- Wipes fine dust off hard floors and throws it into the air stream, on the turning roller of a robot vacuum.
- Glued into a straight groove of the roller's core, 2 mm wide; the groove's bottom lies 7 mm from the axis, the core's face 9 mm.
- End flanges stand at ±70 mm from the roller's middle.
- The floor is 19 mm from the axis. The blade should touch it lightly everywhere but at the bars named below, and bend at every turn.
- The hood round the roller has a radius of 21.5 mm.
- Two fixed bars, 4 mm wide, cross under the roller at ±24 mm from its middle. Their tops come within 11 mm of the axis.
- 1,100 rpm; grit, hair and some damp.
- Two on each roller: 60,000 a year.

A flat strip does this job, so I cut it from 2 mm natural rubber sheet with a steel-rule die. Natural rubber bends easily and resists grit, and the sheet's thickness fills the groove. The glue keeps the blade in: straight sides alone would let a flat strip fly out or be pulled out by hair.

The blade runs from the groove's bottom at 7 mm out to 19.7 mm. It therefore bends 0.7 mm on the floor, and 1.8 mm remain to the hood. Of its height, 2 mm sit in the groove and 10.7 mm stand free to flex.

It is 139 mm long, half a millimetre short of each flange, so it drops in without buckling.

Two notches let it pass the fixed bars. Each is 6.6 mm wide, which leaves 1.3 mm on either side of a bar, and goes down to 10 mm from the axis, 1 mm short of the bar's top. Rounded corners at the bottom of each notch keep the rubber from tearing there.

The model, in CadQuery:

```python
"""Roller blade."""

import cadquery as cq

SIDES = (1, -1)  # right, left

ROLLER_HALF = 72
BLADE_R = 19.7
CORE_AF = 18
GROOVE = 2
FLANGE_T = 2
BAR_X = 24
BAR_W = 4

CORE_HALF = ROLLER_HALF - FLANGE_T
BLADE_ROOT, BAR_ROOM = CORE_AF / 2 - GROOVE, 10

bar_slots = (
    cq.Workplane("XY")
    .pushPoints([(side * BAR_X, BAR_ROOM + 10) for side in SIDES])
    .box(BAR_W + 2.6, 20, 2)
    .edges("|Z")
    .fillet(1)
)

blade = (
    cq.Workplane("XY", origin=(0, BLADE_ROOT, 0))
    .box(2 * (CORE_HALF - 0.5), BLADE_R - BLADE_ROOT, 2, centered=(True, False, True))
    .cut(bar_slots)
)

result = blade
```
